Design the tilting platform that carries the drive unit of a bed trainer. All sizes run from the hinge axis at its rear.

The hinge is two M8 bolts, one through each side; the stand's rails are 332 mm apart inside, with a 6 mm spacer on each. Two prop arms pivot outside the platform on M8 bolts, 286 mm ahead of the axis and level with it. The drive unit sits on a face 11 mm above the axis, on four M6 screws 17 and 375 mm ahead and 138 mm either side of the middle. Between the screws it needs no support.

In use the platform is tilted up to 33 degrees, front up. A patient's foot may push forward with 500 N, 7.5 degrees below level, on a pedal 288 mm above that face, 220 mm ahead of the axis and 190 mm off centre. Opening must stop at 46 degrees, on rail ledges 27 mm below the axis and 17 mm behind it. When folded, the prop's bar lies 480 mm ahead. Weight matters, as one person carries the trainer. 2,400 a year.

A tray folded from one blank gives the flat seat, the bolt faces and the stiffness together. It is laser-cut from 1.2 mm S355, 422 x 320 mm and 22 mm high, which leaves the 6 mm spacers their room.

At 33 degrees the push meets the seat at 40.5 degrees, with 380 N along it and 325 N down. That puts (380 x 288 + 325 x 203) / 358 = 490 N down on the front pair of screws, which overhang the prop's pivot by 89 mm. There the lower edge of each side is in compression. A 12 mm lip folded inward makes each side a channel and keeps that edge from buckling, and the M8 nuts fit inside.

The flanges stop 4 mm short at the corners. The window, 270 x 150 mm, saves 0.38 kg. The side flanges run on behind the hinge as horns, which reach 32 mm back and land on the ledges at 46 degrees.

The bolt holes are 8.2 mm and the screw holes 6.6 mm. As the push is off centre, it also shifts 325 x 190 / 276 = 224 N to the near side, so the front screw there takes about 490 / 2 + 224 / 2 = 360 N. Thin sheet can yield locally round those screws at the full push, so the first decks are proof-loaded.

The model, in CadQuery:

```python
"""Deck. A tray with four flanges, about its hinge; a lip makes a channel of each side."""

import math
import cadquery as cq

TILT_MOST = 46
HINGE_Z = 31
PIVOT_HOLE = 8.2  # for M8
RAIL_T = 2
RAIL_SOLE_T = 2
DECK_FRONT, DECK_REAR, DECK_W, DECK_H, DECK_T = -410, 12, 320, 22, 1.2
DECK_BEND_R, DECK_CORNER = 1.2, 4  # corner: how far each flange stops short
DECK_WINDOW, DECK_WINDOW_X = (270, 150), -196  # under the housing
DECK_LIP, DECK_SCREW_Y = 12, 138  # the lip is folded in under each side flange
HORN_R, HORN_Z, HORN_ROOT = 4, -4, 12  # the side flanges run on behind the hinge, and stop the deck on the rails' feet
PROP_PIVOT = (-286, 0)
SHAFT_AT = (-220, 209)  # from the deck's hinge
STABILISER_X = (-155, 203)
LUG_HOLE = 6.6


def sin(degrees):
    return math.sin(math.radians(degrees))


def cos(degrees):
    return math.cos(math.radians(degrees))


SIDES = (1, -1)  # left, right


def deck_screws():
    return [(SHAFT_AT[0] + x, side * DECK_SCREW_Y) for x in STABILISER_X for side in SIDES]


HORN_TIP = HORN_R + (HINGE_Z - RAIL_SOLE_T - RAIL_T - HORN_R + HORN_Z * cos(TILT_MOST)) / sin(TILT_MOST)
HORN = [
    (DECK_REAR - DECK_CORNER, HORN_Z - HORN_R),
    (HORN_TIP, HORN_Z - HORN_R),
    (HORN_TIP, HORN_Z + HORN_R),
    (DECK_REAR - DECK_CORNER, HORN_Z - HORN_R + HORN_ROOT),
]

outer = DECK_BEND_R + DECK_T
middle, length = (DECK_FRONT + DECK_REAR) / 2, DECK_REAR - DECK_FRONT

# top with the front and rear flanges
ends = (
    cq.Workplane("XY")
    .box(length, DECK_W - 2 * DECK_CORNER, DECK_H)
    .edges("|Y and >Z")
    .fillet(outer)
    .cut(
        cq.Workplane("XY")
        .box(length - 2 * DECK_T, DECK_W, DECK_H)
        .edges("|Y and >Z")
        .fillet(DECK_BEND_R)
        .translate((0, 0, -DECK_T))
    )
)

# top with the side flanges and their lips
sides = (
    cq.Workplane("XY")
    .box(length - 2 * DECK_CORNER, DECK_W, DECK_H)
    .edges("|X")
    .fillet(outer)
    .cut(
        cq.Workplane("XY")
        .box(length, DECK_W - 2 * DECK_T, DECK_H - 2 * DECK_T)
        .edges("|X")
        .fillet(DECK_BEND_R)
    )
    .cut(cq.Workplane("XY").box(length, DECK_W - 2 * DECK_LIP, DECK_H).translate((0, 0, -DECK_H / 2)))
)

horn = (
    cq.Workplane("XZ", origin=(0, DECK_W / 2, 0))
    .polyline(HORN)
    .close()
    .extrude(DECK_T)
    .edges("|Y and >X")
    .fillet(HORN_R)
)

window = (
    cq.Workplane("XY", origin=(DECK_WINDOW_X, 0, 0))
    .rect(*DECK_WINDOW)
    .extrude(DECK_H)
    .edges("|Z")
    .fillet(20)
)
screw_holes = cq.Workplane("XY").pushPoints(deck_screws()).circle(LUG_HOLE / 2).extrude(DECK_H)
pivot_holes = (
    cq.Workplane("XZ")
    .pushPoints([(0, 0), PROP_PIVOT])
    .circle(PIVOT_HOLE / 2)
    .extrude(DECK_W, both=True)
)

deck = (
    ends.union(sides)
    .translate((middle, 0, 0))
    .union(horn)
    .union(horn.translate((0, DECK_T - DECK_W, 0)))
    .cut(window)
    .cut(screw_holes)
    .cut(pivot_holes)
)

result = deck
```
